This piece carries a robot vacuum's sprung left wheel and screens it from the inside. Sizes in mm: X forward from the axle, Y outward from the robot's centre, Z from the floor.
- Tyre: 66 across, Y 99.5 to 115.5, axle at Z 33; play can move it 2.4 inward.
- The wheel's arm turns 36° on a steel pin, 4 × 36, at X 49, Z 28. The pin's inner 10 are knurled; the chassis bears its outer end.
- Stop the arm both ways by its lug: 4.9 thick, reaching 18 from the pin, Y 94.5 to 99.5, swinging from 50° to 86° above forward.
- The arm's motor, 24.4 across, crosses Y 94.5; its underside sinks to Z 33.8 at X 24.
- Anchor a spring at X −36, Z 28, Y 135.1: 12 N, forward and up. A chassis buttress stands at X −33.9, Y 127 to 130.
- Hold a microswitch with 2 mm holes at X 20.75 and 27.25, Z 27.3.
- Chassis bosses, top Z 30: X 62, Y 88; X −28, Y 91.
- 30,000 a year.

Everything hangs on one upright plate, 2 mm thick, at Y 94.5 to 96.5. That leaves the tyre 3 mm, against 2.4 of play. A fender of radius 35.3 curves over the tyre, with 2.3 to spare while the wheel is up.

As the wheel drops, that room shrinks. The tyre sweeps 49.25 + 33 = 82.25 from the pin. Left fully round, the rib that carries the spring's peg would begin at 82.66: only 0.4 would be left there, and 0.8 at the fender's lower edge. That is too little for a moulded tyre that picks up grit. So both are cut back across the tyre's width, which leaves 1.5. The rib keeps 3.7 of its 5 there, and is whole again at the buttress, which takes the spring's forward pull; the fender thins to 1.2 at its lower edge. Moving the peg to the rear instead would take the spring off its anchor. It would also clash on the right housing, this one's mirror image, where the gear case of the mop that swings out passes only 0.2 behind the rib.

The pin is pressed into a boss 10.8 long, with a bore of 3.92 at its tightest for the 4 mm knurl. A slot in the plate takes the arm's lug, and its two edges are the stops. The plate's upper edge dips to Z 31.5, so the motor passes 2.3 above it.

The spring's peg stands 38.6 mm out from the plate, too far to hang on the fender alone. The round rib that carries it leans on the chassis buttress. A head on the peg's rear side keeps the hook on.

It is injection moulded in ABS, drawn along Y. The screw slots in the feet are open inward, and the cut for the tyre is cored through a notch in the plate's lower edge, 3.4 wide and 8.3 high, so neither needs a moving core; only the peg's head does. A little dust can pass the notch. Two 2.1 mm pegs hold the switch by a press fit.

CAD program (build123d, mm):

```python
"""Left wheel housing."""

from math import acos, atan2, cos, degrees, dist, radians, sin, tan
from build123d import *

def polar(radius, angle, origin=(0, 0)):
    return (origin[0] + radius * cos(radians(angle)), origin[1] + radius * sin(radians(angle)))


def bearing_of(a, b):
    return degrees(atan2(b[1] - a[1], b[0] - a[0]))


DRAFT = 0.6
WALL = 2
FLOOR = 22
CASE_WALL, CASE_DEPTH = 1.6, 11  # of the arm's gear case
MOTOR_FACE = CASE_DEPTH + CASE_WALL
TYRE_D = 66
TYRE_WIDTH = 16
TRACK = 215
AXLE = (0, TYRE_D / 2)
ARM_PIVOT, ARM_DROP = (49, 28), 36  # 30 mm at the wheel
ARM_FACE = TRACK / 2 + TYRE_WIDTH / 2 + 1  # Y of the motor's face
ARM_ZERO = ARM_FACE + MOTOR_FACE
ARM_TAIL = 50
TAIL_T = 5.2
HOUSING_PEG = polar(36.4, 188, AXLE)
SPRING_Y = 135.1
PEG_D = 4
PEG_HEAD, PEG_HEAD_REACH = (SPRING_Y + 0.6, SPRING_Y + 2), 1.6  # from Y to Y; it keeps the spring's hook on its peg
HOUSING_Y, HOUSING_FOOT = 94.5, 30
HOUSING_SCREWS = [(62, 88), (-28, 91)]
DROP_SWITCH = (24, 28.3)
SWITCH_HOLES = [(-3.25, -1), (3.25, -1)]  # of a 12.8 mm microswitch
PLANES = {"X": Plane.YZ, "Y": Plane.XZ, "Z": Plane.XY}


def disc(d, at=(0, 0)):
    return Face(Wire.make_circle(d / 2, Plane((*at, 0))))


def outline(*corners):
    """A polygon through (x, y), or (x, y, radius) where the corner is rounded."""
    points, runs = [Vector(c[0], c[1]) for c in corners], []
    for k, (here, corner) in enumerate(zip(points, corners)):
        radius = corner[2] if len(corner) > 2 else 0
        back, on = (points[k - 1] - here).normalized(), (points[(k + 1) % len(points)] - here).normalized()
        half = radians(back.get_angle(on)) / 2
        reach = radius / tan(half)
        runs.append([here + back * reach, here + (back + on).normalized() * (radius / sin(half) - radius), here + on * reach] if radius else [here])
    edges = []
    for run, after in zip(runs, runs[1:] + runs[:1]):
        if len(run) == 3:
            edges.append(Edge.make_three_point_arc(*run))
        if (run[-1] - after[0]).length > 1e-6:
            edges.append(Edge.make_line(run[-1], after[0]))
    face = Face(Wire(edges))
    return face if face.normal_at().Z > 0 else -face


def rect(x0, x1, y0, y1, radius=0, grow=0):
    x0, x1, y0, y1 = min(x0, x1) - grow, max(x0, x1) + grow, min(y0, y1) - grow, max(y0, y1) + grow
    return outline((x0, y0, radius), (x1, y0, radius), (x1, y1, radius), (x0, y1, radius))


def hull(*circles):
    """A belt round circles (centre, radius), taken anticlockwise."""
    sides = [bearing_of(a, b) - degrees(acos((ra - rb) / dist(a, b))) for (a, ra), (b, rb) in zip(circles, circles[1:] + circles[:1])]
    edges = []
    for k, (at, radius) in enumerate(circles):
        start, sweep, (after, after_radius) = sides[k - 1], (sides[k] - sides[k - 1]) % 360, circles[(k + 1) % len(circles)]
        edges.append(Edge.make_three_point_arc(*(polar(radius, start + sweep * t, at) for t in (0, 0.5, 1))))
        edges.append(Edge.make_line(polar(radius, sides[k], at), polar(after_radius, sides[k], after)))
    return Face(Wire(edges))


def sector(r0, r1, a0, a1, at=(0, 0)):
    inner, outer = ([polar(r, a, at) for a in (a0, (a0 + a1) / 2, a1)] for r in (r0, r1))
    return Face(Wire([Edge.make_three_point_arc(*outer), Edge.make_line(outer[2], inner[2]), Edge.make_three_point_arc(*inner[::-1]), Edge.make_line(inner[0], outer[0])]))


def turned(sketch, angle, at=(0, 0)):
    return Pos(*at) * Rot(0, 0, angle) * sketch


def prism(sketch, start, end, draft=DRAFT, axis="Z"):
    """Extrusions along an axis, true to the sketch at start and narrower toward end; a negative draft widens them."""
    way = -1 if axis == "Y" else 1
    plane = PLANES[axis].offset(way * start)
    run, solids = plane.z_dir * way * (end - start), []
    for face in [f for part in (sketch if isinstance(sketch, list) else [sketch]) for f in part.faces()]:
        solid = Solid.extrude(plane * face, run)
        sides = [f for f in solid.faces() if abs(f.normal_at().dot(plane.z_dir)) < 0.5]
        solids.append(solid.draft(sides, Plane(plane.origin, z_dir=run.normalized()), draft) if draft else solid)
    return solids


def pad(sketch, start, end, draft=DRAFT, axis="Z"):
    add(prism(sketch, start, end, draft, axis))


def pocket(sketch, start, end, draft=DRAFT, axis="Z"):
    add(prism(sketch, start, end, draft, axis), mode=Mode.SUBTRACT)


def peg_head(peg, way):
    """On the side of the peg where the spring's hook bears."""
    return prism(hull((peg, PEG_D / 2), ((peg[0] + way * PEG_HEAD_REACH, peg[1]), PEG_D / 2 - 0.1)), *PEG_HEAD, 0, "Y")


inside = TYRE_D / 2 + 2.3
tyre_room = ARM_PIVOT[0] - dist(AXLE, ARM_PIVOT) - TYRE_D / 2 - 1.65  # X behind the tyre as it drops; the draft leaves 1.5 of the gap
with BuildPart() as part:
    plate = (disc(2 * inside + 4.6, AXLE) & rect(-50, 2, FLOOR, 80)) + outline((0, FLOOR), (69, FLOOR), (69, 36), (62, 43), (43, 40), (34, 31.5, 4), (14, 31.5, 6), (8, 42, 6), (8, 62), (2, 70.4), (0, 70.4)) + disc(PEG_D + 1.2, HOUSING_PEG)
    pad(plate, HOUSING_Y, HOUSING_Y + WALL, axis="Y")
    fender = sector(inside, inside + 2.2, 88, 196, AXLE) + disc(PEG_D + 1, HOUSING_PEG)
    pad(fender, HOUSING_Y + WALL, ARM_ZERO + 2, axis="Y")
    pocket(outline((tyre_room, FLOOR - 1), (-31.5, FLOOR - 1), (-31.5, 27.7), (-34.1, 30.3), (tyre_room, 30.3)), HOUSING_Y, ARM_FACE + 1.5, axis="Y")  # cuts rib and fender back for the dropping tyre, cored through the plate and clear of the foot
    pad(disc(PEG_D, HOUSING_PEG), PEG_HEAD[0], ARM_ZERO + 2, -DRAFT, "Y")
    add(peg_head(HOUSING_PEG, -1))
    pocket([turned(rect(0, 24, 0.18 - TAIL_T / 2, TAIL_T / 2 - 0.18), ARM_TAIL + a, ARM_PIVOT) for a in (0, ARM_DROP)] + [sector(1, 24, ARM_TAIL, ARM_TAIL + ARM_DROP, ARM_PIVOT)], HOUSING_Y, HOUSING_Y + WALL, 0, "Y")  # its two edges stop the arm
    pad(disc(9.4, ARM_PIVOT), HOUSING_Y, HOUSING_Y + 4.8, axis="Y")
    pad(disc(9.4, ARM_PIVOT), HOUSING_Y, HOUSING_Y - 6, axis="Y")
    for end in (HOUSING_Y + 4.8, HOUSING_Y - 6):
        pocket(disc(3.92, ARM_PIVOT), HOUSING_Y, end, -0.51, "Y")  # takes the knurled end of the arm's pin
    for x, y in HOUSING_SCREWS:
        pad(rect(x - 5, x + 5, HOUSING_FOOT - 0.05, HOUSING_FOOT + 2.55), HOUSING_Y, y - 4, axis="Y")
        pocket(hull(((x, y), 1.6), ((x, y - 5), 1.75)), HOUSING_FOOT - 1, HOUSING_FOOT + 4, 0)
    pad([Pos(*DROP_SWITCH) * disc(2.1, p) for p in SWITCH_HOLES], HOUSING_Y, HOUSING_Y - 5.5, 0, "Y")  # the drop switch is pressed on these

result = part.part
```
